Sliding jaw of a three-jaw gripper, 1,800 a year. Origin: guide floor, under the inner finger screw; +x outward, jaw open.
- Guide: 12 wide, 17 deep, ending at x = 14.5. Grooves 18 across and 1.5 high start at z = 0, 4.1 and 8.2.
- Travel: 6 mm inward; the gripper's axis is at x = -23.5, and two more jaws close at 120°.
- Drive: a T-head 8.7 wide and 2.94 thick on a 4.7 neck, sloping inward at 35° from vertical. The face in front of the neck passes x = -5.9 at z = 0, and the head starts 3 behind it. It spans z = 5 to 14.5, drops 8.6 to close, and enters from above.
- Fixed cover: underside at z = 15, radius 13.05.
- Finger: M4 screws at x = 0 and 13, each with a 5.98 mm sleeve sunk 2 mm; it must clear the guide's top.
- Load: 287 N inward at z = 38.

The finger's load acts about 28 mm above the drive when open and 35 mm when closed, so the jaw's real work is to carry 8 to 10 N·m. Three ribs a side do it, 17.5 mm across and 1.44 mm thick, with 0.06 mm of play. Some 19 mm of their length is engaged when open, for a peak of about 8 MPa.

It is milled from flat 16MnCr5 bar, case hardened, and ground on flanks, ribs and slot. The flanks bear only above the ribs; lower down they stand 0.2 mm clear of the guide, so the sides don't bind in two places. The T-slot runs right through along the slope, with a funnel at its top to lead the hook in.

The top stands 1 mm above the guide to lift the finger clear. Inward of x = -3.8 it steps down to 14.7 mm and slides under the cover with 0.3 mm to spare.

The model, in CadQuery:

```python
"""Base jaw."""

from math import cos, radians, sin, tan
import cadquery as cq

LEAD = 0.3
GUIDE_W, RIB_SPAN = 12, 17.5
GUIDE_DEPTH = 17
GUIDE_PLAY = 0.06
RIBS, RIB_T, RIB_PITCH = 3, 1.5, 4.1
RIB_RELIEF = 0.2  # the jaw's flanks bear only above the ribs
JAW_OPEN_R, SCREW_PITCH, JAW_END = 23.5, 13, 17.5
JAW_H = GUIDE_DEPTH + 1
JAW_LEAD = 0.4  # chamfer on both ends of every rib, the nose and the heel
RIB_SETBACK = 0.2  # from the sloping face
JAW_STEP, JAW_NOSE, JAW_NOSE_H = -3.8, -13.7, 14.7  # the nose runs under the cover
JAW_THREAD, JAW_DRILLED = 9.2, 10.4
SLEEVE_D = 6
SLEEVE_SEAT = 2
FINGER_HOLES = [(0, 0), (SCREW_PITCH, 0)]
WEDGE_ANGLE, HOOK_FOOT_R = 35, 18.2  # slope from the axis, and where the jaw's lips meet the guide floor
LIP_T, HOOK_T, HOOK_W, NECK_W = 2.5, 3, 9, 5  # the T-slot in the jaw
HOOK_LEAD = 0.5  # lead-in under each T-head and at the top of each T-slot
JAW_RATIO = tan(radians(WEDGE_ANGLE))
JAW_FOOT = HOOK_FOOT_R - JAW_OPEN_R
RIB_STARTS = [JAW_FOOT + RIB_SETBACK - rib * RIB_PITCH * JAW_RATIO for rib in range(RIBS)]
FUNNEL_Z = JAW_NOSE_H - HOOK_LEAD
FUNNEL_END = JAW_FOOT + (LIP_T + HOOK_T) / cos(radians(WEDGE_ANGLE)) - FUNNEL_Z * JAW_RATIO
PITCH = {2.5: 0.45, 3: 0.5, 4: 0.7, 5: 0.8}
DRILL_POINT = 140


def point_length(d):
    return d / 2 / tan(radians(DRILL_POINT / 2))


def turned(*profile):
    """A body of revolution about z from (radius, z) corners."""
    return cq.Workplane("XZ").polyline(profile).close().revolve(360, (0, 0), (0, 1))


def seat(d, depth, mouth):
    """A flat-bottomed hole along -z with a chamfered mouth."""
    return turned((0, 0), (d / 2 + mouth, 0), (d / 2, -mouth), (d / 2, -depth), (0, -depth))


def tapped(d, thread, depth):
    """A blind metric thread along -z over its core hole."""
    core = d - PITCH[d]
    return turned((0, 0), (d / 2, 0), (d / 2, -thread), (core / 2, -thread), (core / 2, -depth), (0, -depth - point_length(core)))


def hook_plane(x, z):
    """Square to the wedge's slope: its x runs from the face of the jaw's lips into the jaw."""
    slope = radians(WEDGE_ANGLE)
    return cq.Plane(origin=(x, 0, z), xDir=(cos(slope), 0, sin(slope)), normal=(-sin(slope), 0, cos(slope)))


def rib_pair(length):
    """A left and a right guide rib along +x, chamfered all round at both ends."""
    return (
        cq.Workplane("XY")
        .box(length, RIB_SPAN, RIB_T - GUIDE_PLAY, centered=(False, True, True))
        .edges("#X")
        .chamfer(JAW_LEAD)
    )


lift = GUIDE_PLAY / 2
bearing_z = RIBS * RIB_PITCH + lift
length = JAW_END - JAW_NOSE
jaw = (
    cq.Workplane("XY", origin=(JAW_NOSE, 0, lift))
    .box(length, GUIDE_W - 2 * RIB_RELIEF, JAW_H - lift, centered=(False, True, False))
    .union(
        cq.Workplane("XY", origin=(JAW_NOSE, 0, bearing_z))
        .box(length, GUIDE_W - GUIDE_PLAY, JAW_H - bearing_z, centered=(False, True, False))
    )
    .faces(">X")
    .edges("<Z or >Z")
    .chamfer(JAW_LEAD)
)

# Lead-in of the nose, the ribs, and the step under the cover
plan = (
    cq.Workplane("XY", origin=(JAW_NOSE, 0, 0))
    .box(length, GUIDE_W - GUIDE_PLAY, JAW_H, centered=(False, True, False))
    .edges("|Z and <X")
    .chamfer(JAW_LEAD)
)
jaw = jaw.intersect(plan)
for rib, start in enumerate(RIB_STARTS):
    jaw = jaw.union(rib_pair(JAW_END - start).translate((start, 0, RIB_T / 2 + rib * RIB_PITCH)))
jaw = jaw.cut(
    cq.Workplane("XY", origin=(JAW_NOSE, 0, JAW_NOSE_H))
    .box(JAW_STEP - JAW_NOSE, RIB_SPAN, JAW_H, centered=(False, True, False))
)

# Sloping inner face with the T-slot for the hook
half_slot = [
    (-JAW_H, RIB_SPAN),
    (0, RIB_SPAN),
    (0, NECK_W / 2),
    (LIP_T, NECK_W / 2),
    (LIP_T, HOOK_W / 2),
    (LIP_T + HOOK_T, HOOK_W / 2),
]
jaw = jaw.cut(
    cq.Workplane(hook_plane(JAW_FOOT, 0))
    .polyline(half_slot + [(x, -y) for x, y in reversed(half_slot)])
    .close()
    .extrude(2 * JAW_H, both=True)
)

# The funnel that leads the hook into the slot
jaw = jaw.cut(
    cq.Workplane("XY", origin=(FUNNEL_END - HOOK_W / 2, 0, FUNNEL_Z))
    .rect(HOOK_W, HOOK_W)
    .workplane(offset=HOOK_LEAD)
    .rect(HOOK_W + 2 * HOOK_LEAD, HOOK_W + 2 * HOOK_LEAD)
    .loft()
)

for x, y in FINGER_HOLES:
    jaw = jaw.cut(seat(SLEEVE_D, SLEEVE_SEAT, LEAD).translate((x, y, JAW_H)))
    jaw = jaw.cut(tapped(4, JAW_THREAD, JAW_DRILLED).translate((x, y, JAW_H)))

result = jaw
```
